- End flange of a flexible joint between an ROV's grip and a subsea anchor. Datum: the bolted face, z = 0.
- Bolts to a standard handle flange or to a plate: 70 mm across, 8 thick, eight clear M6 holes on a 56 mm circle. Some places use only six of them.
- A socket that holds the end of a wire rope screws in: thread M24 x 1.5 from z = 0.5 to 9.5, with a 30 mm head that seats at z = 12. It pulls away from the datum with 15.7 kN. A key must reach its threaded end from the bolted side.
- A rubber sleeve, 42 mm outside and 29.5 bore, stands on the flange at z = 8 and is bonded to it.
- Flooded in seawater.
- Quantity: 240 a year.

The standard settles the disc, so the work is in the middle. The socket's head has to seat at 12 mm, which the 8 mm disc doesn't reach. I add a spigot, 30 mm across and 4 high. It gives the thread its length, continues the line of the socket's head, and centres the sleeve, whose 29.5 mm bore stretches over it for the bond.

The M24 thread goes right through, so a key can hold the socket from the bolted face. Nine millimetres of engagement has about 340 mm² in shear, or 46 MPa at 15.7 kN. With six bolts each one takes 2.6 kN.

The piece is turned from stainless steel 316, with spigot and thread on one axis, then drilled in a jig. The holes are 6.6 mm. M6 washers on that circle stay 1 mm clear of the sleeve. The spigot's edge is chamfered to lead the rubber on.

The model, in CadQuery:

```python
"""Joint flange. Z = 0 is the face that bolts to the plate or the grip; the spigot on the other is tapped for the rope socket."""

import cadquery as cq

FLANGE_D, FLANGE_T, FLANGE_CHAMFER = 70, 8, 0.5
BOLT_CIRCLE = 56
FLANGE_HOLE = 6.6
FLANGE_HOLES = 8
SPIGOT_D, SPIGOT_H = 30, 4  # of the flange; the rope socket's head goes on at this diameter
ROPE_SOCKET_THREAD = 24
LEAD_IN = 0.5

flange = (
    cq.Workplane("XY")
    .circle(FLANGE_D / 2)
    .extrude(FLANGE_T)
    .edges("%CIRCLE")
    .chamfer(FLANGE_CHAMFER)
    .faces(">Z")
    .workplane()
    .polarArray(BOLT_CIRCLE / 2, 0, 360, FLANGE_HOLES)
    .hole(FLANGE_HOLE)
)

result = (
    flange.faces(">Z")
    .workplane()
    .circle(SPIGOT_D / 2)
    .extrude(SPIGOT_H)
    .faces(">Z")
    .edges()
    .chamfer(LEAD_IN)
    .faces(">Z")
    .workplane()
    .hole(ROPE_SOCKET_THREAD)
)
```
